This is the front half of a small bench pump's case. It carries the drive and the controls; 30,000 are needed a year.

Datum: the pump axis where it meets the seam, 31 mm above the bench. x is right, y up the seam, z forward. The seam leans back 10°.

- Rear shell: seam outline 71 mm wide, case top 86.5 mm above the bench; screws at (0, 46) and (±24, -10), thread 2.9 mm. Its edge has a rebate 1.8 mm deep for a lip, inside a land of 1.1 mm.
- Motor: 27.7 mm can on the axis, passed through from the front.
- Motor plate: 39 mm square, rests on the face with a skirt 1.7 mm thick. Between skirt and motor its back is hollow, 2.5 mm deep, and a notch in the middle of its lower edge lets water out. Four 6 mm posts reach 4.5 mm behind it at (±14, 14) and (±15, -14), screwed from behind.
- Potentiometer at (0, 32): M7 bush 5 mm long, nut 2 mm thick. Its board lies 10 mm behind the bush's seat, with screws at (±22.5, 20.5).
- Knob: 13.8 mm skirt.
- Lamp: 3 mm, at (17.5, 44).
- Drips must not run in round the motor. The shell stands on the bench at the front.
- Pushes on the face reach 30 N.

The shell has to place many things along one direction, so I mould it in ABS and draw it square to the face. Every boss, cup and hole then forms without slides. The wall is 2.25 mm.

The face lies 10 mm in front of the seam, with a rim 2 mm proud. The motor's hole is 28.7 mm, 0.5 mm clear all round, and a collar 2.2 mm high keeps drips out of it. Four cups of 6.4 mm take the plate's posts, so the plate finds its place without a fixture. Their 2 mm floors carry the screws.

The potentiometer sits under a well 14.8 mm across, which hides the nut and lets the knob's skirt sink below the face. The well's floor is 1.6 mm, leaving 3.4 mm of bush for the 2 mm nut. The board and case screws go into 6 mm bosses with 2.3 mm pilot holes. Two fin feet grow from the underside, and the mould's parting steps up under them.

CAD program (CadQuery, mm):

```python
"""Front shell."""

from math import cos, radians, sin, sqrt, tan
import cadquery as cq

WIDTH = 71
HEIGHT = 86.5
BOW, BELLY = 210, 21  # radius of the sides, and the height at which they are widest
TOP_R = 8.5
LOW_R = 10
GAP, CHIN = 0.5, 7  # underside above the bench, at the seam and at the rim
TILT = 10
AXIS_Y, AXIS_Z = -42.7, 31  # where the pump's axis meets the seam: level from the case's back, and above the bench
WALL, TAPER = 2.25, 0.6  # each shell narrows by TAPER from the seam
CORNER_R = 1.2  # inside, where the sides meet the face
RIM, FACE, RIM_W, RIM_SLOPE = 12, 10, 2.3, 1
SEAM, LAND, LIP, LIP_PLAY = 0.3, 1.1, 1.6, 0.15
DRAFT = 0.7
SHUT_OFF = 3
FOOT_X, FOOT_T = 18.5, 3.4
FOOT = [(-48.1, 1.6), (-48.3, 0.4), (-51.8, 0), (-58.6, 0), (-55.3, 6)]  # level from the case's back, and above the bench
KNOB_Y, WELL_D = 32, 14.8
WELL_WALL, POT_SEAT = 1.6, 4.3  # floor of the knob's well
TICKS, TICK_R, TICK = 5, 9.3, (1.4, 0.5, 0.25)
LAMP = (17.5, 44)
MOTOR_HOLE, COLLAR_T, COLLAR_H = 28.7, 1.2, 2.2  # a collar leads spills round the motor's hole, and out of the plate's low notch
CASE_SCREWS = [(0, 46), (-24, -10), (24, -10)]
BOSS_D = 6
PILOT_D = 2.3
PILOT_EXTRA = 0.9
CLEAR_D = 3.2
POSTS = [(-14, 14), (14, 14), (-15, -14), (15, -14)]  # the plate fits one way up only
POST_SINK, CUP_WALL, CUP_FLOOR = 4.5, 1.4, 2
KNOB_TURN = 300
BOARD_SCREWS = [(-22.5, -11.5), (22.5, -11.5)]
POT_H = 10
POT_BUSH = 7
LAMP_D = 3
LEAN, RISE = cos(radians(TILT)), sin(radians(TILT))
SEAM_AT = cq.Location((0, AXIS_Y, AXIS_Z), (1, 0, 0), 90 - TILT)


def outline(inset, level, low=GAP):
    """The case's outline, drawn in by inset, leaning at a level."""
    foot = AXIS_Z + level * RISE
    right = [(WIDTH / 2 - BOW + sqrt((BOW - inset) ** 2 - (z - BELLY) ** 2), (z - foot) / LEAN) for z in (low + inset, HEIGHT / 2, HEIGHT - inset)]
    left = [(-x, y) for x, y in right]
    sketch = (
        cq.Sketch()
        .arc(*right)
        .segment(right[2], left[2])
        .arc(*reversed(left))
        .segment(left[0], right[0])
        .assemble()
        .vertices(">Y")
        .fillet(TOP_R - inset)
        .reset()
        .vertices("<Y")
        .fillet(LOW_R - inset)
        .reset()
    )
    return sketch.moved(cq.Location((0, 0, level)))


def loft(*sections, ruled=False):
    return cq.Workplane().placeSketch(*sections).loft(ruled=ruled)


def drafted(d, height, angle):
    """A round feature that stands on z = 0, and narrows upward by angle."""
    return cq.Solid.makeCone(d / 2, d / 2 - height * tan(radians(angle)), height)


def placed(solid, z, places=((0, 0),)):
    """Copies of a solid, standing on the level z."""
    return cq.Workplane(origin=(0, 0, z)).pushPoints(places).eachpoint(lambda at: solid.moved(at))


def front_room(inset, top):
    """The inside of the front shell up to the level top; its chin is thicker, to carry the lip."""
    share, mouth = top / RIM, outline(inset, 0, GAP + 0.4)
    return loft(
        outline(inset - 0.05, 0, GAP + 0.4).moved(cq.Location((0, 0, -LIP))),
        mouth,
        outline(inset + share * TAPER, top, GAP + share * (CHIN - GAP)),
        ruled=True,
    )


def foot_blade(x):
    """The wedge that bounds a foot's sides."""
    low, high = FOOT_T / 2, FOOT_T / 2 - RIM * tan(radians(SHUT_OFF))
    return (
        cq.Workplane("XZ")
        .polyline([(x - low, 0), (x + low, 0), (x + high, RIM), (x - high, RIM)])
        .close()
        .extrude(HEIGHT)
    )


def foot(x):
    side = cq.Sketch().polygon([*FOOT, FOOT[0]]).vertices("<Y").fillet(1.2).reset()
    return (
        cq.Workplane(cq.Plane(SEAM_AT.inverse * cq.Plane.named("YZ").location))
        .placeSketch(side)
        .extrude(WIDTH / 2, both=True)
        .intersect(foot_blade(x))
    )


def screw_boss(length):
    """Stands on z = 0 and grows toward its root; the pilot hole goes on into the wall."""
    return drafted(BOSS_D, length, -DRAFT), drafted(PILOT_D, length + PILOT_EXTRA, DRAFT)


inside = FACE - WALL
body = loft(outline(0, 0), outline(TAPER, RIM, CHIN))
recess = loft(outline(TAPER + RIM_W + RIM_SLOPE, FACE, CHIN - 0.4), outline(TAPER + RIM_W, RIM, CHIN))
lip = loft(
    outline(LAND + LIP_PLAY + 0.05, 0, GAP + 0.3).moved(cq.Location((0, 0, -LIP))),
    outline(LAND + LIP_PLAY, 0),
)
seam = (
    cq.Workplane()
    .placeSketch(outline(-2, 0))
    .extrude(SEAM)
    .cut(cq.Workplane().placeSketch(outline(SEAM, 0)).extrude(SEAM))
)
room = front_room(WALL, inside).faces(">Z").edges().fillet(CORNER_R)
bosses = [
    (screw_boss(inside), 0, CASE_SCREWS),
    (screw_boss(inside - POT_SEAT + POT_H), POT_SEAT - POT_H, [(x, KNOB_Y + y) for x, y in BOARD_SCREWS]),
]

shell = (
    body.faces(">Z").edges().fillet(0.7)
    .union(lip)
    .union(foot(-FOOT_X))
    .union(foot(FOOT_X))
    .cut(recess)
    .cut(room)
    .cut(seam)
)
for (boss, pilot), z, places in bosses:
    shell = shell.union(placed(boss, z, places)).cut(placed(pilot, z, places))

# cups for the motor plate's posts
cup_z = FACE - POST_SINK
shell = (
    shell.union(placed(drafted(BOSS_D + 2 * CUP_WALL + 0.4, POST_SINK, -1), cup_z - CUP_FLOOR, POSTS))
    .cut(placed(drafted(BOSS_D + 0.4, POST_SINK, -1), cup_z, POSTS))
    .copyWorkplane(cq.Workplane(origin=(0, 0, cup_z)))
    .pushPoints(POSTS)
    .hole(CLEAR_D + 0.2, CUP_FLOOR)
)

shell = shell.union(placed(drafted(MOTOR_HOLE + 2 * COLLAR_T, COLLAR_H, 1), FACE))
shell = shell.cut(placed(drafted(MOTOR_HOLE, WALL + COLLAR_H, -DRAFT), inside))

# well for the potentiometer's nut
knob = [(0, KNOB_Y)]
ticks = (
    cq.Workplane(origin=(0, KNOB_Y, FACE))
    .polarArray(TICK_R, 90 - KNOB_TURN / 2, KNOB_TURN, TICKS)
    .rect(TICK[0], TICK[1])
    .extrude(-TICK[2])
)
shell = (
    shell.union(placed(drafted(WELL_D + 2 * WELL_WALL, inside - POT_SEAT, -1), POT_SEAT, knob))
    .cut(placed(drafted(WELL_D, FACE - POT_SEAT, -1), POT_SEAT + WELL_WALL, knob))
    .copyWorkplane(cq.Workplane(origin=(0, 0, FACE)))
    .pushPoints(knob)
    .hole(POT_BUSH + 0.3, FACE)
    .cut(ticks)
)

shell = (
    shell.copyWorkplane(cq.Workplane(origin=(0, 0, FACE)))
    .pushPoints([LAMP])
    .cskHole(LAMP_D + 0.1, LAMP_D + 1.1, 82, WALL)
)
# leads the lamp in
shell = shell.cut(placed(cq.Solid.makeCone(LAMP_D / 2 + 0.85, LAMP_D / 2 + 0.05, 0.8), inside, [LAMP]))

result = shell
```
